A drone's antenna mast stands just outside the edge of its hub, and this bracket carries it. Datum is the mast's axis, seen from above, in millimetres. The mast's foot is 20 across, flat, with an M3 thread in its centre from below.

The bracket lies on the hub's upper plate. Three M3 screws that already hold the hub together can pass through it, at (1.1, 41.2), (47.7, -12.6) and (60, 31.7). A nut 8.7 across stands on the plate at (31.2, 9.1) and must stay clear. The canopy's rim passes 8 above the plate, screw heads included.

If someone knocks the antenna, up to 4 N m reaches the foot, in any direction, before the mast itself bends. Dry outdoor use. Quantity: 2,000 a year.

All the interfaces lie in one plane, so a flat blank does it, laser-cut from 3 mm 6061-T6 and anodised. With a 3 mm screw head on top it stands 6 mm high, inside the 8 mm allowed.

A 26 mm round lug sits under the foot, and a 10 mm wide finger runs to each of the three screws. One finger has a section modulus of 10 x 3² / 6 = 15 mm³, so 4 N m on it alone would mean 267 MPa, about the yield point. Shared evenly by three it is 89 MPa. They point in different directions, so a knock from any side finds more than one.

A straight finger to the farthest screw would run into the nut. It bends at (27, 20) instead and passes 1.9 mm clear. The 3.2 mm holes are drilled in a jig after cutting, so that they are round and in place.

The model, in CadQuery:

```python
"""Mast bracket. Three fingers lead a knock on the mast into bolts that join both hub plates.

The origin is the hub's centre, on top of its upper plate. The mast's axis stands at MAST_AT: subtract that to get places from the mast.
"""

import math
import cadquery as cq

CLEAR = {2: 2.2, 2.5: 2.7, 3: 3.2, 4: 4.3}  # clearance holes, ISO 273 fine
PIVOT_R, FOLD = 50, 58  # from the hub's centre to the pivot of a folding arm, and the degrees that it folds
CLIP_SPREAD = 44.5
CLIP_PARKED = 58.5
CLIP_BOLTS = (11.5, 21)
MAST_AT = (-85, -75)
MAST_LUG_D = 26
BRACKET_T, BRACKET_FINGER, BRACKET_KNEE = 3, 10, (-58, -55)  # the knee passes the nut on the plate


def polar(radius, angle, aside=0):
    """The point at a radius and angle, moved aside to the left."""
    c, s = math.cos(math.radians(angle)), math.sin(math.radians(angle))
    return radius * c - aside * s, radius * s + aside * c


def finger(root, tip):
    """A round-ended finger of the bracket, from root to tip."""
    dx, dy = tip[0] - root[0], tip[1] - root[1]
    return (
        cq.Workplane("XY")
        .center((root[0] + tip[0]) / 2, (root[1] + tip[1]) / 2)
        .slot2D(math.hypot(dx, dy) + BRACKET_FINGER, BRACKET_FINGER, math.degrees(math.atan2(dy, dx)))
        .extrude(BRACKET_T)
    )


ARM_ANGLE = 60 * 4
BRACKET_PIVOT = polar(PIVOT_R, ARM_ANGLE)
parked = polar(CLIP_PARKED, ARM_ANGLE - FOLD, -CLIP_BOLTS[0])
BRACKET_BOLTS = [
    polar(PIVOT_R + CLIP_SPREAD, ARM_ANGLE, CLIP_BOLTS[0]),
    (BRACKET_PIVOT[0] + parked[0], BRACKET_PIVOT[1] + parked[1]),
]

bracket = cq.Workplane("XY").moveTo(*MAST_AT).circle(MAST_LUG_D / 2).extrude(BRACKET_T)
for root, tip in (*[(MAST_AT, tip) for tip in (BRACKET_KNEE, *BRACKET_BOLTS)], (BRACKET_KNEE, BRACKET_PIVOT)):
    bracket = bracket.union(finger(root, tip))

result = (
    bracket.faces(">Z")
    .workplane(origin=(0, 0, 0))
    .pushPoints([MAST_AT, BRACKET_PIVOT, *BRACKET_BOLTS])
    .hole(CLEAR[3])
)
```
